Two rollers that press rice into a strip are geared together through idlers, in a greased case behind a sealed wall. This gear joins a roller's shaft to its idler.

- Idler: 30 teeth, module 1, pressure angle 20 degrees, face 8 mm wide, axis 30 mm away.
- Shaft: 12 mm, with a 4 × 4 × 8 parallel key that stands 1.5 mm out of it.
- Along the shaft there are 12 mm between a 15 mm collar and the next wheel, to be shared with a spacing sleeve.
- Torque: up to 7 N m through the teeth, in steps, once a second.
- Duty: 4 hours a day, 300 days a year.
- The gear must slide on at assembly and run with slight play between the teeth.
- 2,400 a year.

An axis distance of 30 mm with a 30-tooth, module 1 idler leaves 30 teeth for this gear too. A face wider than the idler's 8 mm would carry nothing more, and 8 mm also covers the key and leaves 4 mm for the sleeve.

At 7 N m the teeth meet with 7 / 0.015 = 467 N. Root bending is 467 / (8 × 1 × 0.36) = 162 MPa, which is modest. Contact pressure, at roughly 940 MPa, is what decides: it would pit soft steel, so the gear is 42CrMo4, hobbed and then hardened. The bore is ground afterwards.

The key bears on 1.5 × 8 mm with 1,170 N, or 97 MPa. Above the keyway's corners, 5.7 mm of steel remain to the tooth roots. Teeth are 0.1 mm thinner than nominal, for play, and a 0.4 mm chamfer at one end of the bore leads it onto the shaft.

CAD program (build123d, mm):

```python
"""Lower feed gear."""

import math
from build123d import *

UP = (0, 0, 1)
SIDES = (-1, 1)


def tan(degrees):
    return math.tan(math.radians(degrees))


def polar(radius, degrees, centre=(0, 0)):
    return centre[0] + radius * math.cos(math.radians(degrees)), centre[1] + radius * math.sin(math.radians(degrees))


SHAFT_D = 12
KEY = 4
IDLER_BEARING = (8, 22, 7, 12.5)
IDLER_SEAT_D = IDLER_BEARING[1] + 0.03
LEAD_IN = 0.4
MODULE, GEAR_W, BACKLASH = 1, 8, 0.1
Z_WHEEL = 72
Z_FORM = 55
Z_LOWER = 30
Z_IDLER = 30
Z_UPPER = 40
STIR_MODULE, STIR_W, Z_STIR, Z_STIR_IDLER = 1.5, 10, 28, 60


def level(z):
    return Plane.XY.offset(z)


def block(x0, x1, y0, y1, z0, z1, mode=Mode.ADD):
    with Locations(((x0 + x1) / 2, (y0 + y1) / 2, (z0 + z1) / 2)):
        Box(abs(x1 - x0), abs(y1 - y0), abs(z1 - z0), mode=mode)


def rounds(plane, centres, d, depth, mode=Mode.ADD, draft=0):
    """Round bosses or holes from the plane; with draft they narrow away from it."""
    with Locations(*[plane.location * Pos(*c) * Rot(180 * (depth < 0), 0, 0) for c in centres]):
        if draft:
            Cone(d / 2, d / 2 - abs(depth) * tan(draft), abs(depth), align=STANDING, mode=mode)
        else:
            Cylinder(d / 2, abs(depth), align=STANDING, mode=mode)


def lead_in(plane, centres, d, inward=1):
    """Chamfers the mouths of bores."""
    rounds(plane, centres, d + 2 * LEAD_IN, inward * LEAD_IN, Mode.SUBTRACT, draft=45)


STANDING = (Align.CENTER, Align.CENTER, Align.MIN)
CUT = Mode.SUBTRACT


def teeth(module, count):
    """The outline of a 20 degree involute gear with a tooth on X."""
    pitch = module * count / 2
    base, root, tip = pitch * math.cos(math.radians(20)), pitch - 1.25 * module, pitch + module
    start = max(base, pitch - 0.9 * module)

    def half(radius):
        roll = math.acos(base / radius)
        return math.degrees((math.pi * module - 2 * BACKLASH) / (4 * pitch) + tan(20) - math.radians(20) - math.tan(roll) + roll)

    foot = half(start) + math.degrees(0.15 * module / root)
    with BuildLine() as tooth:
        for s in SIDES:
            Line(polar(root, s * foot), polar(start, s * half(start)))
            ThreePointArc(*[polar(r, s * half(r)) for r in (start, (start + tip) / 2, tip)])
        ThreePointArc(*[polar(tip, s * half(tip)) for s in (-1, 0, 1)])
        Line(polar(root, foot), polar(root, 360 / count - foot))
    with BuildSketch() as sketch:
        make_face([edge.rotate(Axis.Z, k * 360 / count) for k in range(count) for edge in tooth.edges()])
    return sketch.sketch


KEYWAY, KEYWAY_TO = KEY + 0.04, SHAFT_D / 2 + 1.8  # DIN 6885, D10
GEARS = {  # module, teeth, width, bore
    "Forming gear": (MODULE, Z_FORM, GEAR_W, SHAFT_D),
    "Lower feed gear": (MODULE, Z_LOWER, GEAR_W, SHAFT_D),
    "Upper feed gear": (MODULE, Z_UPPER, GEAR_W, SHAFT_D),
    "Drive gear": (MODULE, Z_WHEEL, GEAR_W, SHAFT_D),
    "Feed idler gear": (MODULE, Z_IDLER, GEAR_W, IDLER_SEAT_D),
    "Stirrer gear": (STIR_MODULE, Z_STIR, STIR_W, SHAFT_D),
    "Stirrer idler gear": (STIR_MODULE, Z_STIR_IDLER, GEAR_W, IDLER_SEAT_D),
}
name = "Lower feed gear"

module, count, width, bore = GEARS[name]
with BuildPart() as wheel:
    extrude(teeth(module, count), width, dir=UP)
    rounds(Plane.XY, [(0, 0)], bore, width, CUT)
    lead_in(level(width), [(0, 0)], bore, -1)
    if bore == SHAFT_D:
        block(0, KEYWAY_TO, -KEYWAY / 2, KEYWAY / 2, 0, width, CUT)

result = wheel.part
```
